Background: the frames of a forklift mast run in each other on rollers. Each roller needs a short fixed axle on its frame.

What it must do:
- Stand on a steel block or plate, 25 mm thick or more, which can be bored 35.05 mm for it and is welded into the frame.
- Carry a bought roller: bore 35 mm, inner ring 28 mm wide, tread 33 mm wide starting level with the ring's inner face. Its outer ring begins at 48 mm diameter, turns, and must touch nothing.
- Take 28 kN across the axle at the tread's middle, and 6 kN along it.
- Hold a bronze slide pad on its free end, with a pilot of 19.9 mm that enters 5 to 6 mm, and an M8 screw in the centre. The pad also keeps the roller on.
- Quantity: 12 per truck, 1,800 a year.

The roller's load bends the stub where it leaves the block. A weld there would carry all of it, so the stub gets a spigot, 35 mm in diameter and 20 mm long, that sits in the bore. With the tread's middle 18.5 mm from the face, the stress is 28,000 x 18.5 / (π x 35³ / 32) = 123 N/mm². The weld at the spigot's end only keeps it in.

S355 bar welds well and is strong enough. Seat and pad pilot are turned in one chucking, so the pad runs true to the roller.

A collar 42 mm in diameter and 2 mm thick holds the inner ring off the block. It stays inside the 48 mm where the turning ring begins. The roller's seat is 35.02 mm, a light press, and as long as the ring. The free end has a 20 mm recess, 7 mm deep, and an M8 thread below it that ends short of the loaded section.

CAD program (CadQuery, mm):

```python
"""Roller stub. Its spigot carries the roller's moment, at 120 N/mm2; the weld at the spigot's end only keeps it in."""

import math
import cadquery as cq

LEAD_IN = 1
ROLLER_BORE = 35
ROLLER_RING_W = 28
STUB_D = 42
STUB_L = 2
SPIGOT_D = 35
SPIGOT_L = 20
THRUST_PILOT = 20
THRUST_PILOT_L = 6
THREADS = {3: (0.5, 3.4, 5.5, 2.5), 4: (0.7, 4.5, 7, 3), 5: (0.8, 5.5, 8.5, 4), 6: (1, 6.6, 10, 5), 8: (1.25, 9, 13, 6), 10: (1.5, 11, 16, 8), 12: (1.75, 13.5, 18, 10), 16: (2, 17.5, 24, 14), 20: (2.5, 22, 30, 17)}


def tan(degrees):
    return math.tan(math.radians(degrees))


def turned(*corners):
    """A round piece about z, from the corners (radius, z) of half its section."""
    return cq.Workplane("XZ").polyline(corners).close().revolve(360, (0, 0, 0), (0, 1, 0))


def tapped(d, depth):
    """A blind tapped hole under z = 0: the thread, its core hole and the drill's point."""
    pitch = THREADS[d][0]
    core = round(d - pitch, 1) / 2
    return turned((0, 0), (d / 2, 0), (d / 2, -depth), (core, -depth), (core, -depth - 3 * pitch), (0, -depth - 3 * pitch - core / tan(59)))


spigot, seat, end = SPIGOT_D / 2, ROLLER_BORE / 2 + 0.01, STUB_L + ROLLER_RING_W
shaft = (
    turned((0, -SPIGOT_L), (spigot - LEAD_IN, -SPIGOT_L), (spigot, LEAD_IN - SPIGOT_L), (spigot, 0), (STUB_D / 2, 0), (STUB_D / 2, STUB_L), (seat, STUB_L), (seat, end - LEAD_IN), (seat - LEAD_IN, end), (0, end))
    .faces(">Z")
    .workplane(origin=(0, 0, end))
    .hole(THRUST_PILOT, THRUST_PILOT_L + 1)
    .cut(tapped(8, 12).translate((0, 0, end - THRUST_PILOT_L - 1)))
)

result = shaft
```
